A pin joins each sliding jaw of a gripper to the link below it. It must hold firmly in the jaw, yet come out whenever the jaw's seals are changed. Depths are from the jaw's underside.

1. Jaw: hardened steel, with a blind ground hole of 3.990 to 3.995 mm, 6.5 mm deep, its mouth chamfered 0.3 mm.
2. Link: 3 mm thick, from 0.45 to 3.45 mm below the jaw, with an eye of 4.02 mm that turns on the pin. Under it, from 3.5 to 8.5 mm below the jaw, turns a ring. With the jaws shut, its scallops let through nothing thicker than 3.5 mm in line with the pin; with the jaws open, the ring is well clear of the pin.
3. The housing floor lies 9.5 mm below the jaw. The only way in or out is a 5 mm hole through that floor, in line with the pin when the jaws are open.
4. Sideways load from the link: up to 870 N.
5. Greased, 1.5 million cycles; 900 pins a year.

Only the press holds this pin, so its fit is the main decision. Ground to 4.01 h5, it is 0.010 to 0.020 mm tight in the jaw and still turns freely in the link.

It reaches 3.3 mm below the jaw. The link's 870 N acts about 2.2 mm from where the hole grips, which makes 300 MPa in bending. That, and the rubbing in the eye, call for 16MnCr5 with a 58 HRC case.

A blind hole gives no way to drive the pin out. So it carries an M3 tail, 5 mm long, for the tool that presses it in and draws it out through the floor. The tail stays outside the hardened zone and ends 1.2 mm above the floor. A slim lead at the top, 0.6 mm long, starts the pin straight.

The part in build123d (millimetres):

```python
"""Jaw pin, upright as fitted: z = 0 is its top end, 6.5 mm above the jaw's underside."""

from build123d import *

LEAD_IN = 0.3
EDGE = 0.4
PIN_D = 4
PIVOT_D = PIN_D + 0.01
JAW_PIN_L = 9.8
JAW_PIN_LEAD = 0.6
PULL_M, PULL_L = 3, 5  # a tail for the tool that presses the pin in and draws it out


def half_section(points):
    """The face that a turned piece is revolved from; points are (diameter, z)."""
    with BuildSketch(Plane.XZ) as section:
        Polygon(*[(d / 2, z) for d, z in points], align=None)
    return section.sketch


end = -JAW_PIN_L - PULL_L
with BuildPart() as pin:
    revolve(half_section([
        (0, end), (PULL_M - 2 * EDGE, end), (PULL_M, end + EDGE), (PULL_M, -JAW_PIN_L), (PIVOT_D, -JAW_PIN_L),
        (PIVOT_D, -JAW_PIN_LEAD), (PIVOT_D - 2 * LEAD_IN, 0), (0, 0)]), Axis.Z)

result = pin.part
```
